A contactor's magnet is fed through two of these terminals. Each joins a control wire outside the case to a circuit board under the coil's bobbin.

- Datum: middle of a slot in the bobbin's wing, at the wing's upper face. The slot is 11 x 1.72 mm and the wing 2.5 mm thick. Over the slot's full width, its outward upper edge is cut back to 2.2 mm from the datum, 1.3 mm deep, which leaves room for the inside of a bend.
- The wire's fork is held by an M3 screw, driven from above, 49 mm outward. The wing has a 4.8 mm hole there.
- The board hangs from the two terminals. Its upper face is 6 mm below the datum; it is 1.6 mm thick, with a 3 mm hole under the slot for a soldered joint.
- About 20 mm outward, the upper case closes on the terminal through a notch 11.2 mm wide, 1.52 mm above the datum.
- It goes in from above, after winding, and must then neither lift nor turn.
- Current: 314 W / 230 V = 1.4 A for 0.1 s, then far less.
- Yearly need: 8,000.

Current hardly matters here: 1.4 A in the smallest section, 2.4 x 1.52 mm, is 0.4 A/mm². The screw, the board and the slot set the shape.

I chose 1.52 mm brass strip, stamped, tapped and bent in one tool, then tinned for soldering. At 10.8 mm wide it has 0.1 mm of play each side in the slot, which keeps it from turning under the screwdriver.

The strip alone would give M3 only three turns of thread. A collar drawn 1.3 mm downward makes the thread 2.8 mm long, or more than five turns, and sits inside the wing's 4.8 mm hole.

The leg narrows 6 mm down, and the board lies against these shoulders. The 2.4 mm tail measures 2.84 mm across its corners, so it passes the 3 mm hole, and it stands out 1.4 mm for the solder.

Once the leg is through the slot, an ear is staked 0.8 mm out of each edge under the wing. Over the ears it measures 12.4 mm, and the 11 mm slot holds it down.

The model, in CadQuery:

```python
"""Coil terminal. An ear is staked out of each edge, under the bobbin's wing.

The brief's datum, the middle of the slot, lies at x = 0, y = -28, z = 0; outward is -y and z points up.
"""

import cadquery as cq

BOBBIN_T = 2.5
TAG_DROP = 9
TAG_CORNER = 1
TAG_STAKE = 0.8
TAG_STAKE_L = 1.5
COIL_TAG_Y = -28
COIL_SCREW_Y = -77
TAG_W = 10.8
TAG_T = 1.52
TAG_SHOULDER = 6
TAG_TAIL_W = 2.4
TAG_THREAD = 3
TAG_COLLAR = 1.3
TAG_BEND = 1.3  # inside radius
SIDES = (-1, 1)


def coil_tag():
    end, inner, outer = COIL_SCREW_Y - TAG_W / 2, COIL_TAG_Y - TAG_T / 2, COIL_TAG_Y + TAG_T / 2
    section = [(end, 0), (inner, 0), (inner, -TAG_DROP), (outer, -TAG_DROP), (outer, TAG_T), (end, TAG_T)]
    tag = (
        cq.Workplane("YZ")
        .polyline(section)
        .close()
        .extrude(TAG_W / 2, both=True)
        .edges(cq.selectors.NearestToPointSelector((0, inner, 0)))
        .fillet(TAG_BEND)
        .edges(cq.selectors.NearestToPointSelector((0, outer, TAG_T)))
        .fillet(TAG_BEND + TAG_T)
    )
    shoulders = (
        cq.Workplane("XY", origin=(0, COIL_TAG_Y, -TAG_SHOULDER))
        .pushPoints([(side * (TAG_W + TAG_TAIL_W) / 2, 0) for side in SIDES])
        .rect(TAG_W, 2 * TAG_T)
        .extrude(-TAG_DROP)
    )
    tag = tag.cut(shoulders).edges("|Z").edges("<Y").chamfer(TAG_CORNER)

    # The thread is in a collar that is drawn from the sheet.
    collar = cq.Workplane("XY", origin=(0, COIL_SCREW_Y, 0)).circle((TAG_THREAD + TAG_T) / 2).extrude(-TAG_COLLAR)
    thread = (
        cq.Workplane("XY", origin=(0, COIL_SCREW_Y, TAG_T))
        .circle(TAG_THREAD / 2)
        .extrude(-(TAG_T + TAG_COLLAR))
    )
    return tag.union(collar).cut(thread)


def staked(points, side):
    return (
        cq.Workplane("XZ", origin=(0, COIL_TAG_Y, 0))
        .polyline([(side * x, z) for x, z in points])
        .close()
        .extrude(TAG_T / 2, both=True)
    )


edge, root = TAG_W / 2, -BOBBIN_T - TAG_STAKE_L
ear = [(edge, root), (edge + TAG_STAKE, -BOBBIN_T), (edge, -BOBBIN_T)]
notch = [(edge, root), (edge - TAG_STAKE, root), (edge, root - TAG_STAKE_L)]

tag = coil_tag()
for side in SIDES:
    tag = tag.union(staked(ear, side)).cut(staked(notch, side))

result = tag
```
